- Carries one end of a cylinder's pin in a loader arm's cheek.
- Datum: the arm's middle plane. The cheek is 8 mm S355 plate, from 40 to 48 mm. The cylinder's eye fills the middle out to 30 mm and must turn freely.
- The pin is 40 mm, ground alloy steel. It is pushed in from outside and doesn't turn in the boss.
- A locking plate lies on the cheek's outer face, so nothing may stand out there.
- The cheek's edge runs 50 mm from the pin's axis.
- Load: a cylinder pushes with 106 kN, half of it on each boss.
- Both bosses of a pin must line up after the arm is welded.
- 160 a year.

In the bare cheek, 53 kN on 40 x 8 mm would press with 165 MPa, and the hole could wear oval. A boss spreads it. I make it 17 mm long, flush outside and reaching in to 31 mm, which leaves 1 mm to the eye. Less its two 1 mm lead-ins it bears on 15 mm, and the pressure falls to 88 MPa.

It is turned from S355, like the arm, so it welds without preheating. The outside is 70 mm: about 15 mm of wall round the pin, and 15 mm of cheek left to the edge.

The bore is finished after welding, in line with its partner, to 40.3 mm. That 0.3 mm lets a long pin go in by hand, and the lead-ins guide it. Turned to the full 40.3 mm at once, the boss would leave nothing to finish and couldn't be brought into line. So I turn its bore to 37 mm, which leaves 1.65 mm a side to bore out. The mouths are chamfered by 2.65 mm, to 42.3 mm, so that the 1 mm lead-ins remain.

The part in CadQuery (millimetres):

```python
"""Arm boss, as turned for welding in; its bore is finished afterwards, in line with its partner.

z = 0 is the outer face, 48 mm from the arm's middle plane; z runs in toward that plane.
"""

import cadquery as cq

PIN_D = 40
PIN_PLAY = 0.3
BORE_STOCK = 1.65  # a side, bored out after welding
BOSS_D = 70
SHORT_BOSS = 17


def sleeve(bore, outside, length, lead_in=0.5, stock=0):
    """The bore is its finished size; stock is left in it a side, and its lead-ins are deep enough to remain."""
    ring = cq.Workplane("XY").circle(outside / 2).circle(bore / 2 - stock).extrude(length)
    if lead_in:
        ring = ring.edges(cq.selectors.RadiusNthSelector(-1)).chamfer(lead_in)
        ring = ring.edges(cq.selectors.RadiusNthSelector(0)).chamfer(lead_in + stock)
    return ring


def boss_size(length):
    return PIN_D + PIN_PLAY, BOSS_D, length, 1, BORE_STOCK


length = SHORT_BOSS

result = sleeve(*boss_size(length))
```
